The air valves of a lifting arm need a home on the back of its turning head that keeps coarse dust out.

- Datum: the centre of the cabinet's back, x across, y up.
- It mounts on a steel plate by four M8 screws at x ±50, y ±140. The same screws hold a valve plate, 270 × 310 mm, on 10 mm spacers.
- Valves and tubes reach 144 mm from the back's outer face and weigh about 5 kg with their plate.
- Tubes leave through a window in the mounting plate, centred at x 60, y 85.
- A gauge with a 13.2 mm thread stands on top at x −70. Two hoses enter below, at x 75 and 0. All three are 46 mm from the back.
- An air tank stands 155 mm from the centre on the +x side.
- The front must open for service. A lid slips over the rim, held 15 mm behind it by M5 screws at x ±100, on top and below, and by an M5 knob at y −90 on the −x side. 150 a year.

Five kilograms hang on the four screws directly, so the box itself has only dust to keep out. Sheet DC01 of 1.5 mm, laser-cut and folded, suits that task and needs no tooling.

It is one tray, 300 × 350 × 150 mm. The width leaves 5 mm to the air tank, and the depth clears the highest tube. Four walls fold up from the back and leave only about 0.3 mm open between them, besides a 3 mm notch at each back corner where the bends meet. The walls need no welding, and sealant closes the four notches once the tray is coated. The five tubes fill only a seventh of their slot, so a closed-cell foam plug of 30 × 66 mm, 20 mm thick and slit for the tubes, fills the rest. It is pressed in from the front, through the same slot in the valve plate, and the two slots hold it. In a plain grommet with an 11 mm bore, the 4 mm hose at x 0 would have 3.5 mm of air all round it, so both hoses get membrane grommets, pierced to fit. That leaves no gap over about 0.3 mm in the back and walls, which keeps coarse dust out. Air that the valves let off leaves round the lid, which only slips over the rim.

All openings are cut in the flat: four 9 mm screw holes, a 28 × 64 mm slot for the tubes, 13.5 mm for the gauge and two 16 mm holes for hose grommets. Five 6.4 mm holes, 15 mm behind the open rim, take clinch nuts, since 1.5 mm sheet is too thin for a useful M5 thread. The tray is powder coated.

CAD program (OpenSCAD, mm):

```openscad
// Head cabinet.

$fn = 96;

T1 = 1.52;
T5 = 4.76;
CLEAR_M8 = 9;
CLINCH_HOLE = 6.4;
// the tubes' window on the head: sideways from its middle (against x), and up from its floor
LANE_Y = -60;
LANE_Z = 403;
CABINET = [300, 350, 150];
CABINET_Z = 318;
CABINET_SCREWS = [for (x = [-50, 50], y = [-140, 140]) [x, y]];
CABINET_LID_X = 100;
LID_SCREW_IN = 15;
LID_KNOB_Y = -90;
WINDOW_AT = [-LANE_Y, LANE_Z - CABINET_Z];
WINDOW = [28, 64];  // a foam plug fills what the tubes leave open
SPACER_H = 10;
PANEL_Z = T1 + SPACER_H + T5;  // face of the valve plate
GROMMET_HOLE = 16;
FEED_GROMMET_X = 75;
SLEW_GROMMET_X = 0;
GROMMET_Z = PANEL_Z + 30;
GAUGE_X = -70;
GAUGE_Z = 46;

reach = 2 * T1;  // outer radius of the bends
eps = 0.01;

function lid_screw_holes(x, z, d) =
    [for (side = [0, 2], u = [-x, x]) [side, u, z, d]];

// (side, along, z, d), side 0 top, 1 left, 2 bottom, 3 right
WALL_HOLES = concat(
    [
        [0, GAUGE_X, GAUGE_Z, 13.5],
        [2, FEED_GROMMET_X, GROMMET_Z, GROMMET_HOLE],
        [2, SLEW_GROMMET_X, GROMMET_Z, GROMMET_HOLE],
        [1, LID_KNOB_Y, CABINET[2] - LID_SCREW_IN, CLINCH_HOLE]
    ],
    lid_screw_holes(CABINET_LID_X, CABINET[2] - LID_SCREW_IN, CLINCH_HOLE)
);

module slot(size) {
    hull()
        for (s = [-1, 1])
            translate([0, s * (size[1] - size[0]) / 2])
                circle(d = size[0]);
}

module base(width, height) {
    linear_extrude(T1)
        difference() {
            square([width - 2 * reach, height - 2 * reach], center = true);
            for (p = CABINET_SCREWS)
                translate(p)
                    circle(d = CLEAR_M8);
            translate(WINDOW_AT)
                slot(WINDOW);
        }
}

// Quarter bend, its ends run on into the base and the wall
module bend(width) {
    rotate([90, 0, 90])
        linear_extrude(width, center = true)
            polygon(concat(
                [[-eps, 0]],
                [for (a = [0:3.75:90]) [reach * sin(a), reach - reach * cos(a)]],
                [[reach, reach + eps], [reach - T1, reach + eps]],
                [for (a = [90:-3.75:0]) [T1 * sin(a), reach - T1 * cos(a)]],
                [[-eps, T1]]
            ));
}

module wall(side, along, depth) {
    width = along - 2 * T1 - 0.4;
    translate([0, reach, reach])
        rotate([90, 0, 0])
            linear_extrude(T1)
                difference() {
                    translate([-width / 2, 0])
                        square([width, depth - reach]);
                    for (h = WALL_HOLES)
                        if (h[0] == side)
                            translate([side < 2 ? h[1] : -h[1], h[2] - reach])
                                circle(d = h[3]);
                }
}

// An open box with closed corners
module tray(width, height, depth) {
    base(width, height);
    for (side = [0:3]) {
        along = side % 2 == 0 ? width : height;
        out = side % 2 == 0 ? height : width;
        rotate([0, 0, 90 * side])
            translate([0, out / 2 - reach, 0]) {
                bend(along - 2 * reach);
                wall(side, along, depth);
            }
    }
}

tray(CABINET[0], CABINET[1], CABINET[2]);
```
